- Keeps a ring-shaped coil from rattling in its case and holds the case's snap hooks free of play.
- Datum is the coil's axis. The coil's end face is flat from 30.2 to 38 mm diameter, with rounded edges beyond.
- The case wall opposite is flat and parallel. The gap is 0.9 mm while the case is pressed shut and 1.05 mm once it settles on its hooks.
- A collar 26.2 mm in diameter passes through the middle; two ribs on the case wall, one either side of the coil's axis, stand 39.4 mm apart.
- Total push on the hooks: no more than 50 N.
- It stays squeezed for the life of the unit, at -25 to 60 °C ambient, beside a slightly warm winding.
- 100,000 a year, laid in by hand.

The gap varies by 0.15 mm and the push must stay low, which suits a soft foam. A silicone grade is chosen for its resistance to heat.

At 1.5 mm thick the ring is squeezed by 30% in the settled gap and by 40% while the case is pressed shut, so it always pushes. The foam may push back with at most 0.08 N/mm² in the settled gap: over the ring's whole 622 mm² that is just under 50 N, the limit.

The hole is 27 mm, 0.4 mm clear of the collar all round. The outside is 39 mm, which covers the coil's flat end and stays 0.2 mm clear of each rib. That leaves a 6 mm web, wide enough to handle and to cut cleanly from strip with a steel-rule die.

The model, in OpenSCAD:

```openscad
// Pad.

$fn = 96;

pad_id = 27;
pad_od = 39;
pad_t = 1.5;  // squeezed to 1.05 in the settled gap
eps = 0.01;

difference() {
    cylinder(d = pad_od, h = pad_t);
    translate([0, 0, -eps])
        cylinder(d = pad_id, h = pad_t + 2 * eps);
}
```
